Design the driving gear for a welding turntable, which must turn a 99-tooth wheel, module 1 and 20 degrees, at 5.5 to 1 and 58.5 mm between centres. Measured up from the motor's face, a 12 mm boss ends at 6 mm, the wheel's teeth run from 6.5 to 14.5 mm, and the motor's 6 mm shaft ends at 21 mm with a flat, 2.5 mm from the axis, from 9 mm up; a hex key can reach in from the side at about 19 mm. The motor gives up to 1.03 N m in both directions at up to 88 rpm, the mesh is greased but open to dust, and 2,000 are needed a year.

The ratio fixes 99 / 5.5 = 18 teeth, just enough to avoid undercut at 20 degrees. The tooth force is 1.03 N m / 9 mm = 114 N, or about 46 MPa at the root over the wheel's 8 mm, so plain C45 is enough. The teeth are 9 mm long and overlap the wheel on both sides.

The fixing goes above the teeth, where the key reaches. The hub is 15 mm across, under the 15.5 mm root circle, so the hob runs out freely. An M4 set screw 12.5 mm up from the pinion's lower face presses on the shaft's flat. Tightened to 1.5 N m it pushes with about 1.9 kN, and friction at flat and bore holds 0.15 x 1,900 N x 5.5 mm = 1.6 N m.

Blank and bore are turned in one chucking, so the teeth run true to the shaft.

The model, in build123d:

```python
"""Pinion. Heights count up from its lower face, which sits 6.2 mm above the motor's face."""

from math import atan2, cos, degrees, pi, radians, sin, sqrt
from build123d import *

MODULE = 1
PINION_TEETH = 18
BACKLASH = 0.05
MOTOR_SHAFT = 6
PINION_FACE = 9
PINION_L = 16
PINION_HUB = 15
SET_SCREW_Z = 12.5
LOW = Align.CENTER, Align.CENTER, Align.MIN
CUT = Mode.SUBTRACT
X = Vector(1, 0, 0)
Z = Vector(0, 0, 1)


def polar(r, angle):
    return r * cos(radians(angle)), r * sin(radians(angle))


def facing(origin, z_dir, x_dir=None):
    return Plane(origin, x_dir=x_dir, z_dir=z_dir).location


def rod(d, z0, z1, mode=Mode.ADD, at=((0, 0),)):
    """Cylinders along z; with CUT, holes."""
    with Locations(*[(x, y, (z0 + z1) / 2) for x, y in at]):
        Cylinder(d / 2, abs(z1 - z0), mode=mode)


def peg(d, start, way, length, mode=Mode.ADD):
    """A cylinder from a point along any direction; with CUT, a hole."""
    with Locations(facing(start, way)):
        Cylinder(d / 2, length, align=LOW, mode=mode)


def break_edges(body, size, *rims):
    """Chamfers the circles (diameter, height) about z."""
    circles = body.edges().filter_by(GeomType.CIRCLE)
    chamfer([e for e in circles for d, z in rims if abs(2 * e.radius - d) < 1e-3 and (e.arc_center - Z * z).length < 1e-3], size)


def gear_outline(teeth):
    """Involute teeth of 20 degrees, the first one on +x."""
    pitch = MODULE * teeth / 2
    base, tip, root = pitch * cos(radians(20)), pitch + MODULE, pitch - 1.25 * MODULE
    foot = max(base, root)

    def unrolled(r):
        roll = sqrt(max(r**2 - base**2, 0)) / base
        return roll - atan2(roll, 1)

    def flank(r, tooth, side):
        half = (pi * MODULE / 2 - BACKLASH) / 2 / pitch + unrolled(pitch) - unrolled(r)
        return polar(r, 360 * tooth / teeth + side * degrees(half))

    edges = []
    for k in range(teeth):
        for side in (-1, 1):
            edges.append(Edge.make_three_point_arc(flank(foot, k, side), flank(pitch, k, side), flank(tip, k, side)))
            if foot > root:
                edges.append(Edge.make_line(flank(root, k, side), flank(foot, k, side)))
        edges.append(Edge.make_three_point_arc(flank(tip, k, -1), flank(tip, k, 0), flank(tip, k, 1)))
        edges.append(Edge.make_three_point_arc(flank(root, k, 1), flank(root, k + 0.5, 0), flank(root, k + 1, -1)))
    return Face(Wire(edges))


with BuildPart() as pinion:
    extrude(gear_outline(PINION_TEETH), PINION_FACE, dir=Z)
    rod(PINION_HUB, PINION_FACE, PINION_L)
    rod(MOTOR_SHAFT, 0, PINION_L, CUT)
    break_edges(pinion, 0.3, (PINION_HUB, PINION_L), (MOTOR_SHAFT, 0))
    peg(4, (0, 0, SET_SCREW_Z), X, PINION_HUB, CUT)

result = pinion.part
```
